- Spaces a drone's battery socket down from the frame to where a hand can reach it, and keeps its leads away from the propellers.
- Datum: the socket flange's upper face, on its centre. The frame plate's underside is 44 mm above.
- Socket: body 28 x 14 mm, rising 12 mm above the flange, with M3 screw holes 19 mm to left and right. The frame plate has the same two holes.
- Two leads of 6.3 mm rise 8 mm either side of centre. The socket is already soldered to them, and their upper ends to the power board, when this part goes on.
- Blades pass about 40 mm to the left and right.
- The plug is pushed in and pulled out by hand at each battery change.
- 20 a year, indoors.

Since the leads arrive with the socket on one end and the power board on the other, a closed tube could not be threaded over them. The housing is therefore a channel, open to the rear, that goes round the leads from the front. Its three walls stand between them and the blades.

The inside is 28.6 mm wide, 0.6 mm more than the socket's body, which it also locates. Walls are 1.5 mm. On each side a rounded ear with a 3.4 mm hole runs the full 44 mm. Long screws pass through socket, ears and frame plate, so the push of the plug goes up the ears as compression and the screws take the pull.

Over the ears it is 46 mm wide, which leaves about 17 mm to the blades on each side.

The section is the same all the way up. Sintered nylon insulates, is light, and needs no tool for twenty a year.

The part in build123d (millimetres):

```python
"""Inlet housing."""

from functools import cache
from build123d import *

ARM_Z = 409
M3_CLEAR = 3.4
PLATE_T = 2
CLAMP_H = 16
DECK_Z = CLAMP_H + PLATE_T  # from the arms' centre line down to the frame plate's underside
LOW_Z = ARM_Z - DECK_Z
INLET_Z = 347
INLET = (28, 14)
INLET_BOLT = 19
INLET_PLAY = 0.6
HOUSING_T = 1.5


@cache
def make_inlet_housing():
    """Hangs the battery inlet under the bottom plate, and walls its leads off from the blades. Open to the rear; the inlet bears at z = 0."""
    width, depth = (size + INLET_PLAY for size in INLET)
    with BuildPart() as housing:
        with BuildSketch():
            RectangleRounded(width + 2 * HOUSING_T, depth + 2 * HOUSING_T, HOUSING_T)
            SlotOverall(2 * INLET_BOLT + 8, 8)
            with Locations((0, HOUSING_T)):
                Rectangle(width, depth + 2 * HOUSING_T, mode=Mode.SUBTRACT)
            with Locations((INLET_BOLT, 0), (-INLET_BOLT, 0)):
                Circle(M3_CLEAR / 2, mode=Mode.SUBTRACT)
        extrude(amount=LOW_Z - INLET_Z)
    return housing.part


result = make_inlet_housing()
```
